- Closes the top of a hollow beam in the swinging arm of a tree shear.
- Datum: the arm's pivot axis, and the top face of its 12 mm floor.
- Two 10 mm ribs stand on the floor along the arm, 158 mm apart inside: the longer one's inner face is 78 mm from the pivot axis on the blade's side, the shorter one's 80 mm on the other. The shorter one ends 345 mm from the pivot.
- A cross web between the ribs has its outer face at 160 mm. The lid starts there.
- The lid's underside is 69 mm above the floor.
- Load: the blade pushes with 95 kN below the beam, which twists it with about 4.6 kNm.
- Mud, stones and wet bark.
- Needed: 120 a year.

An open channel of floor and ribs is soft in twist; a lid makes it a closed cell. The cell measures about 168 × 79 mm between the middles of its walls, so 4.6 kNm gives a shear flow of 4.6 × 10⁶ / (2 × 168 × 79) = 173 N/mm. In 8 mm plate that is 22 MPa.

The lid is a plain laser-cut rectangle of S355, 140 × 156 mm, dropped between the ribs and welded to them and to the cross web. At the gap's full 158 mm it would have no play and would jam on ribs that the welds have pulled in. Its 156 mm leaves 1 mm a side for the welds to bridge. It ends 300 mm from the pivot, 45 mm before the shorter rib does, so both side welds lie on a rib over their whole length. It needs no holes and no bends.

CAD program (CadQuery, mm):

```python
"""Beam lid. x runs along the arm from its pivot axis; z = 0 is the lid's underside, 69 above the floor's top face."""

import cadquery as cq

WALL = 8
RIB = 10
FRONT_RIB_Y = -88
REAR_RIB_Y = 80
CELL_END = 160
BEAM_LID_END = 300
PLAY = 1  # off each rib, so that the lid drops in; the welds bridge it

front, rear = FRONT_RIB_Y + RIB + PLAY, REAR_RIB_Y - PLAY
lid = (
    cq.Workplane("XY", origin=(CELL_END, front, 0))
    .box(BEAM_LID_END - CELL_END, rear - front, WALL, centered=False)
)

result = lid
```
